One bar presses down two syringe barrels of 5 to 30 mm diameter, which lie 64 mm apart in 90° vees, 13 mm deep, in the top of a pump's holder block. It hangs on a knob midway between them, held on a boss 8.5 mm across and 2.4 mm high by a thumb nut 15.5 mm across that spins off by hand, and the knob's M6 stud pulls it down with up to 417 N at a hard twist of 0.5 N·m, shared by the barrels. It carries four rubber pads, each with a neck 5.5 mm across and 2 mm long between a foot 9.5 mm across and 6 mm high and a dome 8 mm across and 3 mm high; it must end within 26 mm of the stud on the pusher's side, it is wiped with 70% ethanol, and 1,000 are needed a year.

No single height suits both 5 and 30 mm barrels, so I give the bar two working sides. Upright, its two humps bridge the larger barrels and the pads' feet press. For small ones the user turns it over, and the humps enter the vees. Their flanks slope at 45° like the vees, so a hump 13 mm wide sinks 6.5 mm, and the domes reach 9.5 mm. The top of a 5 mm barrel lies 7 mm down.

The pads' necks ask for 2 mm sheet. At the 9 mm centre hole, 41 mm of width remains: 208 N × 32 mm / 27.3 mm³ = 244 MPa, so I use S355. It is laser cut, bent and powder coated.

Each hump keeps a 9.7 mm flat between its bends, just enough for a 9.5 mm pad. Two pads 34 mm apart keep each barrel from tilting. The bar ends 25 mm from the stud.

The part in CadQuery (millimetres):

```python
"""Clamp bar."""

import math

import cadquery as cq

PLATE = 2
VEE_Y = 32
CLAMP_L = 50
HUMP_W = 13
HUMP_H = 13
WING = 9
CLAMP_WINDOW, CLAMP_CORNER = (13, 13, 2), 3
PADS = [(x, y) for y in (-VEE_Y, VEE_Y) for x in (-17, 17)]
PAD_NECK = 5.5
BOSS_HOLE = 9
HALF_CLAMP = [(VEE_Y - HUMP_W / 2 - HUMP_H, 0), (VEE_Y - HUMP_W / 2, HUMP_H), (VEE_Y + HUMP_W / 2, HUMP_H),
              (VEE_Y + HUMP_W / 2 + WING, HUMP_H - WING)]
CLAMP_SKIN = [(-y, z) for y, z in HALF_CLAMP[::-1]] + HALF_CLAMP

# underside of the sheet: every bend is 45 degrees
MITRE = PLATE * math.tan(math.radians(22.5))
END = PLATE * math.sqrt(0.5)
HALF_UNDER = [(y + dy, z + dz) for (y, z), (dy, dz) in zip(
    HALF_CLAMP, [(MITRE, -PLATE), (MITRE, -PLATE), (-MITRE, -PLATE), (-END, -END)])]
CLAMP_UNDER = [(-y, z) for y, z in HALF_UNDER[::-1]] + HALF_UNDER

bar = (
    cq.Workplane("YZ")
    .polyline(CLAMP_SKIN + CLAMP_UNDER[::-1])
    .close()
    .extrude(CLAMP_L / 2, both=True)
)
# outside of the bends, then inside
bar = bar.edges("|X").edges(">Z or <Z").fillet(2 * PLATE)
bar = (
    bar.edges("|X")
    .filter(lambda e: min(abs(e.Center().z), abs(e.Center().z - (HUMP_H - PLATE))) < 0.001)
    .fillet(PLATE)
)
bar = bar.edges().filter(lambda e: abs(e.Length() - PLATE) < 0.001).fillet(CLAMP_CORNER)

bar = bar.cut(
    cq.Workplane("XY")
    .pushPoints([(0, -VEE_Y), (0, VEE_Y)])
    .rect(CLAMP_WINDOW[0], HUMP_W)
    .extrude(HUMP_H)
)
for y in (-VEE_Y, VEE_Y):  # each window runs on down both flanks of its hump
    for s in (-1, 1):
        flank = cq.Plane(origin=(0, y + s * HUMP_W / 2, HUMP_H), xDir=(1, 0, 0), normal=(0, s, 1))
        window = cq.Sketch().rect(*CLAMP_WINDOW[:2]).vertices().fillet(CLAMP_WINDOW[2])
        bar = bar.cut(cq.Workplane(flank).placeSketch(window).extrude(-2 * PLATE))

bar = bar.cut(cq.Workplane("XY").circle(BOSS_HOLE / 2).extrude(2 * HUMP_H, both=True))
bar = bar.cut(cq.Workplane("XY").pushPoints(PADS).circle(PAD_NECK / 2).extrude(2 * HUMP_H, both=True))

result = bar
```
